- A shade over the connector box at the foot of a robot. It keeps drips and falling swarf off a row of push buttons.
- The box is 344 mm wide. Its top is milled flat from 30 mm out from the wall to its front, which lies 88 mm out.
- Two M4 threads in that top lie 110 mm either side of the middle, 55 mm out.
- The buttons' guard ends 93 mm out and reaches from the middle to 141 mm on one side.
- Sockets lower down stand out to 115 mm; their plugs are sealed, and must still go in straight from the rear.
- People pass close by. Coolant mist.
- 1,500 a year.

The buttons need cover from above and nothing else does, so a flat plate will do, without a bent lip. It is laser-cut from 3 mm 5052 sheet, which resists coolant under its paint, and its edges are broken because people brush past.

The plate runs the box's full width. Its front edge lies 107 mm out at the ends and bows to 118 mm in the middle, so it overhangs the button guard by at least 15 mm everywhere. Over the power socket it ends between level with the mouth and 6 mm short of it, which the sealed plug allows.

Large radii round the two front corners. The rear edge starts 32 mm out, on the milled strip. Two 4.5 mm holes take the M4 screws. The front edge also has a small V-notch.

The model, in build123d:

```python
"""Box roof."""

import math
from dataclasses import dataclass
from build123d import *

STOCK = 3  # on cast faces that are machined
FINE = 1.5  # pitch of the M16 air inlet
PITCH = {3: 0.5, 4: 0.7, 5: 0.8, 6: 1, 8: 1.25, 10: 1.5, 12: 1.75, 16: 2, 20: 2.5}
CLEAR = {3: 3.4, 4: 4.5, 5: 5.5, 6: 6.6, 8: 9, 10: 11, 12: 13.5, 16: 17.5}
SEAT = {3: 6.5, 4: 8, 5: 10, 6: 11, 8: 15, 10: 18, 12: 20, 16: 28}
WAYS = {"+X": (1, 0, 0), "-X": (-1, 0, 0), "+Y": (0, 1, 0), "-Y": (0, -1, 0), "+Z": (0, 0, 1), "-Z": (0, 0, -1)}
ACROSS = {"+X": "+Y", "-X": "-Y", "+Y": "-X", "-Y": "+X", "+Z": "+X", "-Z": "-X"}


def facing(way, x=0, y=0, z=0):
    """The work plane through a point that looks that way. Its y is the piece's z, or y on a level plane."""
    return Plane((x, y, z), x_dir=WAYS[ACROSS[way]], z_dir=WAYS[way])


def polar(radius, angle):
    return radius * math.cos(math.radians(angle)), radius * math.sin(math.radians(angle))


def ring(diameter, count, start=None):
    """Points evenly round a circle; they straddle the y axis unless a start angle is given."""
    first = 90 + 180 / count if start is None else start
    return [polar(diameter / 2, first + 360 * k / count) for k in range(count)]


def grid(xs, ys):
    return [(x, y) for y in ys for x in xs]


def from_behind(points):
    return [(-x, *rest) for x, *rest in points]


def rounded(x0, y0, x1, y1, r):
    return [(x0 + r, y0 + r, r), (x1 - r, y0 + r, r), (x1 - r, y1 - r, r), (x0 + r, y1 - r, r)]


BOX_SCREWS = grid((-158, 0, 158), (-71, 71))
BOX_DEPTH, BOX_WALL = 88, 6
BUTTON_ROW = 39
BUTTONS = [(25 + 18 * k, BUTTON_ROW) for k in range(6)]
POWER_INLET, SIGNAL_INLET, AIR_INLET = (85, -32), (-10, -40), (-135, -48)
BRAKE_BOARD, MEASURING_BOARD = (70, BUTTON_ROW - 4), (-85, 22)  # their middles
BRAKE_POSTS, MEASURING_POSTS = grid((-62, 0, 62), (-19, 19)), grid((-55, 55), (-32, 32))
BOARD_POSTS = [(x + u, y + v) for (x, y), posts in ((BRAKE_BOARD, BRAKE_POSTS), (MEASURING_BOARD, MEASURING_POSTS)) for u, v in posts]
POST_TOP, EARTH_POST = 74.6, (-75, -48, 70)  # buttons 13 mm tall stand on a board at this height, and end 0.4 inside the box's front


def belt(circles, inset=0.0):
    """The outline of a belt laid anticlockwise round circles (x, y, r); it leaves those with r < 0 outside."""
    wheels = [(Vector(x, y), r - inset) for x, y, r in circles]
    if len(wheels) == 1:
        return Wire.make_circle(wheels[0][1], Plane(wheels[0][0]))
    leave = [math.degrees(math.atan2((b - a).Y, (b - a).X) - math.acos((ra - rb) / (b - a).length))
             for (a, ra), (b, rb) in zip(wheels, wheels[1:] + wheels[:1])]
    edges = []
    for k, ((a, ra), (b, rb)) in enumerate(zip(wheels, wheels[1:] + wheels[:1])):
        wrap = (leave[k] - leave[k - 1]) % (360 if ra > 0 else -360)
        arc = [a + Vector(*polar(ra, leave[k - 1] + wrap * f)) for f in (0, 0.5, 1)]
        edges += [Edge.make_three_point_arc(*arc), Edge.make_line(arc[2], b + Vector(*polar(rb, leave[k])))]
    return Wire(edges)


def slab(plane, circles, height, inset=0.0):
    return Solid.extrude(plane * Face(belt(circles, inset)), plane.z_dir * height)


def outline(points):
    """A face through corners (x, y) or (x, y, radius)."""
    face = Face(Wire.make_polygon([p[:2] for p in points]))
    for x, y, r in (p for p in points if len(p) == 3):
        face = face.fillet_2d(r, [face.vertices().sort_by_distance((x, y, 0))[0]])
    return face


def spun(points, plane=Plane.XY):
    """A body of revolution about the plane's normal, from corners (r, z) or (r, z, radius)."""
    section = Plane(plane.origin, x_dir=plane.x_dir, z_dir=-plane.y_dir)
    return Solid.revolve(section * outline(points), 360, Axis(plane.origin, plane.z_dir))


@dataclass
class Flat:
    """A face milled down to the plane inside box (x0, y0, x1, y1)."""
    plane: Plane
    box: tuple
    stock: float = STOCK + 1

    def cuts(self):
        return [slab(self.plane, rounded(*self.box, 10), self.stock)]


@dataclass
class Holes:
    """Drilled holes below the plane. thread: tapped M d so deep. seat: counterbored so wide from above down to the plane."""
    plane: Plane
    points: list
    d: float
    depth: float
    thread: float = 0
    seat: float = 0
    above: float = 0
    reamed: bool = False
    pitch: float = 0

    def cuts(self):
        r = (self.d - self.pitch) / 2
        top = max(self.seat, self.d) / 2
        wall = [(r, -self.thread), (self.d / 2, -self.thread)] if 0 < self.thread < self.depth else [(self.d / 2, -self.depth)] * bool(self.thread)
        mouth = [(self.d / 2, 0), (top, 0)] if self.seat else []
        hole = spun([(0, -self.depth - r * math.tan(math.radians(20))), (r, -self.depth), *wall, *mouth, (top, self.above), (0, self.above)])
        return [place * hole for place in self.places()]

    def places(self, lift=0.0):
        return [self.plane.location * Pos(x, y, lift) for x, y in self.points]

    def threads(self):
        return [{"male": False, "d": self.d, "pitch": self.pitch, "from": list(a.position), "to": list(b.position)}
                for a, b in zip(self.places(), self.places(-self.thread))]


def tapped(plane, points, size, thread, pitch=None, **more):
    return Holes(plane, points, size, thread + math.ceil(2.5 * PITCH[size]), thread, pitch=pitch or PITCH[size], **more)


def passed(plane, points, size, depth, sunk=0):
    """Clearance holes for screws whose heads bear on the plane, sunk so far under the face."""
    return Holes(plane, points, CLEAR[size], depth, seat=SEAT[size] if sunk else 0, above=sunk)


def machine(work):
    """Cuts a piece's faces, seats and holes from the part that is being built."""
    if work:
        add([cut for feature in work.values() for cut in feature.cuts()], mode=Mode.SUBTRACT)


BOX_WORK = {
    "seam": Flat(facing("-Z"), (-176, -88, 176, 88)),
    "posts": tapped(facing("-Z", z=POST_TOP), from_behind(BOARD_POSTS), 3, 8, seat=12, above=3),
    "earth": tapped(facing("-Z", *EARTH_POST), [(0, 0)], 5, 11, seat=18, above=3),
    "screws": passed(facing("+Z", z=69), BOX_SCREWS, 6, 71, 20),
    "buttons": Holes(facing("+Z", z=BOX_DEPTH), BUTTONS, 13, 8),
    "guard": tapped(facing("+Z", z=BOX_DEPTH), [(6, BUTTON_ROW), (134, BUTTON_ROW)], 4, 8),
    "power": Flat(facing("+Z", *POWER_INLET, BOX_DEPTH - BOX_WALL - 1), (-40, -18, 40, 18), 8),
    "power screws": tapped(facing("+Z", *POWER_INLET, BOX_DEPTH), grid((-51.5, 51.5), (-16, 16)), 4, 8),  # Han 16 B cut-out
    "signal": Holes(facing("+Z", z=BOX_DEPTH), [SIGNAL_INLET], 23, 8),
    "signal screws": tapped(facing("+Z", *SIGNAL_INLET, BOX_DEPTH), ring(40, 4), 4, 8),
    "air": tapped(facing("+Z", z=BOX_DEPTH), [AIR_INLET], 16, 11, FINE),
    "roof": Flat(facing("+Y", y=81), (-176, 30, 176, 92), 4),
    "roof screws": tapped(facing("+Y", y=81), [(-110, 55), (110, 55)], 4, 9),
}


@dataclass
class Plate:
    """A flat piece on z = 0: its outline, the openings that are cut with it, and what is drilled or milled afterwards."""
    edge: Face
    thickness: float
    openings: list = ()
    work: dict = None

    def profile(self):
        with BuildSketch() as sketch:
            add(self.edge)
            if self.openings:
                add(self.openings, mode=Mode.SUBTRACT)
        return sketch.sketch

    def part(self):
        with BuildPart() as plate:
            extrude(self.profile(), self.thickness, dir=(0, 0, 1))
            machine(self.work or {})
        return plate.part


def shape(circles, inset=0.0):
    return Face(belt(circles, inset))


def circles_at(points, diameter):
    return [shape([(x, y, diameter / 2)]) for x, y in points]


BOX_ROOF = Plate(shape([(-164, 40, 8), (164, 40, 8), (157, 92, 15), (0, 77, 41), (-157, 92, 15)]), 3,
                 [*circles_at(BOX_WORK["roof screws"].points, CLEAR[4]), outline([(-14, 107, 2), (-2, 121), (-26, 121)])])

result = BOX_ROOF.part()
```
